This shaft carries a driven wheel of a toy car and takes its torque from a slipping clutch, at most 0.055 N m. Measured from the middle of its gearbox toward the wheel, it runs in plastic seats of 3.2 mm bore from 6.45 to 10 mm on either side; a plastic clutch hub with a 2.98 mm bore is pressed on from −6.3 to −2.3 mm and has a sleeve that must be stopped at 5.3 mm, where a spring 6.6 mm across also pushes outward with 6 N. The wheel's adapter has a round 2.98 mm bore from 11 mm on, then flats 2.43 mm apart from 15.6 to its floor at 19.7 mm, the wheel loads the shaft with 5.8 N at 24.5 mm, nothing may stand out of the gearbox at −10 mm, and 60,000 are needed a year.

One collar can do three jobs: stop the clutch hub, seat the spring and limit the end play. It is 6.6 mm across and 1 mm thick, from 5.3 to 6.3 mm, which leaves about 0.15 mm to the bearing's face.

At 60,000 a year I head it from 3 mm wire of C10C steel: the collar is upset in the press, where turning would cut a 6.6 mm bar down to 3 mm for most of its length. The seats for hub and adapter are then knurled so that they bite into the plastic, and the shaft is plated.

Bending is worst at the gearbox's face: 5.8 × 14.5 / 2.65 = 32 MPa, which is low for steel. Two flats 2.4 mm apart and 4.5 mm long carry the torque into the adapter, so it doesn't hang on the knurl alone. The shaft is 29.5 mm long and ends 0.2 mm inside the gearbox's far face. Both ends have 0.35 mm chamfers to enter the bores.

The part in FreeCAD (millimetres):

```python
"""Output shaft, with a headed flange, and two flats for the wheel's adapter. z = 0 is the middle of the gearbox, and z points to the wheel.
The knurls are not drawn: they run from -6.3 to -2.3 for the clutch hub, and from 11.2 to 15.2 for the adapter."""

import FreeCAD as App
import Part
from FreeCAD import Vector

BOX_W = 20
PILLAR_X = 6.4
AXIAL_PLAY = 0.1  # at each end of a gear or shaft
TRAIN_END = PILLAR_X - AXIAL_PLAY
SHAFT_D = 3
SHAFT_OUT = 9.7
SHAFT_FLATS = 2.4
SHAFT_FLAT_L = 4.5
SHAFT_FLANGE_D, SHAFT_FLANGE_T = 6.6, 1  # the spring's seat, and the stop of the clutch hub
SLEEVE_END = TRAIN_END - SHAFT_FLANGE_T
SIDES = (1, -1)
SHAFT_ENDS = (0.2 - BOX_W / 2, BOX_W / 2 + SHAFT_OUT)
SHAFT_CHAMFER, SHAFT_FILLET = 0.35, 0.15

shaft = Part.makeCylinder(SHAFT_D / 2, SHAFT_ENDS[1] - SHAFT_ENDS[0], Vector(0, 0, SHAFT_ENDS[0]))
shaft = shaft.makeChamfer(SHAFT_CHAMFER, [e for e in shaft.Edges if isinstance(e.Curve, Part.Circle)])

flange = Part.makeCylinder(SHAFT_FLANGE_D / 2, SHAFT_FLANGE_T, Vector(0, 0, SLEEVE_END))
shaft = shaft.fuse(flange).removeSplitter()
flange_edges = [
    e for e in shaft.Edges
    if isinstance(e.Curve, Part.Circle) and SLEEVE_END - 0.1 < e.CenterOfMass.z < TRAIN_END + 0.1
]
shaft = shaft.makeFillet(SHAFT_FILLET, flange_edges)

for s in SIDES:
    x = s * (SHAFT_FLATS + SHAFT_D) / 2
    corner = Vector(x - SHAFT_D / 2, -SHAFT_D / 2, SHAFT_ENDS[1] - SHAFT_FLAT_L)
    shaft = shaft.cut(Part.makeBox(SHAFT_D, SHAFT_D, SHAFT_FLAT_L, corner))

result = shaft
Part.show(result)
```
